A spring launcher sits at the foot of a ball lane. This part guides its rod, backs up its spring, ends the pull and carries a sheet hood. Datum: x from the lane's middle, y from the cross rail behind, z from the playfield.

- Rod: 4 mm, at x −5, z 8.
- Piston on the rod: its rear face rests at y 45 and must stop after 20 mm of pull, with up to 50 N on the knob.
- Spring: 5.8 outside, 0.45 wire, 24 active coils, 36 long at rest, 16 at full pull.
- Hood: 24.5 wide inside, upright for 7, then a half-round top. Tacks of 1.2 × 6 enter from both sides at y 6 and 19, z 4.
- Playfield: 9 mm thick; a 3 × 20 screw comes up through it at x 4, y 15.

The cross rail takes the thrust. Dry rooms, unlubricated; 10,000 a year.

The stop fixes the length: 45 − 20 = 25 mm, from the cross rail to the face that the piston meets. The section follows the inside of the hood, 24.5 mm wide and 19.25 mm high. A tug of 50 N over that face stays under 0.2 MPa.

Beech suits this: it wears well against a steel rod without oil, and it holds tacks. The block is routed and drilled, with no finish.

At rest the spring's back end must lie at 45 − 36 = 9 mm. Its seat is therefore a bore 16 mm deep and 6.5 mm wide, which also hides the whole spring at full pull. With two end coils it closes at 26 × 0.45 = 11.7 mm, so the piston stops on wood before the coils touch. The remaining 9 mm guides the rod in a 4.5 mm bore, loose enough for wood that swells.

The screw's pilot is 2 mm wide and 12 mm deep, for 11 mm of screw, and stays over 4 mm away from the spring's seat. Tack pilots are 4 mm deep.

The part in CadQuery (millimetres):

```python
"""Guide block. Carries the hood, seats the spring, guides the rod and ends the pull.

It stands on end: y is up from the playfield, z runs along the lane from the cross rail, and x is the brief's x reversed.
"""

import cadquery as cq

RUN = 0.5  # play of what slides in wood
PIN_PILOT, TACK_DEPTH = 1, 4  # pilots for tacks
SCREW_PILOT = 2
SHEET = 0.5  # of the hood
HOOD_W = 25.5
HOOD_LEG = 7
HOOD_TACKS_Y, HOOD_TACK_Z = (6, 19), 4
BLOCK_W, BLOCK_L, BLOCK_SCREW, BLOCK_PILOT = HOOD_W - 2 * SHEET, 25, (4, 15), 12
ROD_X, ROD_Z = -5, 8  # off the middle, which leaves room for fingers between the knob and the board's side wall
ROD_D = 4
SEAT_D = 6.5
SEAT_DEPTH = 16
ROD_BORE = (-ROD_X, ROD_Z)  # seen from the ball


def round_top(width, height):
    """A section with upright sides and a half-round top."""
    leg = height - width / 2
    return (
        cq.Workplane("XY")
        .moveTo(-width / 2, leg)
        .lineTo(-width / 2, 0)
        .lineTo(width / 2, 0)
        .lineTo(width / 2, leg)
        .threePointArc((0, height), (-width / 2, leg))
        .close()
    )


block = (
    round_top(BLOCK_W, HOOD_LEG + BLOCK_W / 2)
    .extrude(BLOCK_L)
    .faces(">Z")
    .workplane(origin=(0, 0, 0))
    .pushPoints([ROD_BORE])
    .cboreHole(ROD_D + RUN, SEAT_D, SEAT_DEPTH)
)

for side in (-1, 1):
    tacks = (
        cq.Workplane("YZ", origin=(side * BLOCK_W / 2, 0, 0))
        .pushPoints([(HOOD_TACK_Z, y) for y in HOOD_TACKS_Y])
        .circle(PIN_PILOT / 2)
        .extrude(-side * TACK_DEPTH)
    )
    block = block.cut(tacks)

screw = (
    cq.Workplane("XZ")
    .center(-BLOCK_SCREW[0], BLOCK_SCREW[1])
    .circle(SCREW_PILOT / 2)
    .extrude(-BLOCK_PILOT)
)
block = block.cut(screw)

result = block
```
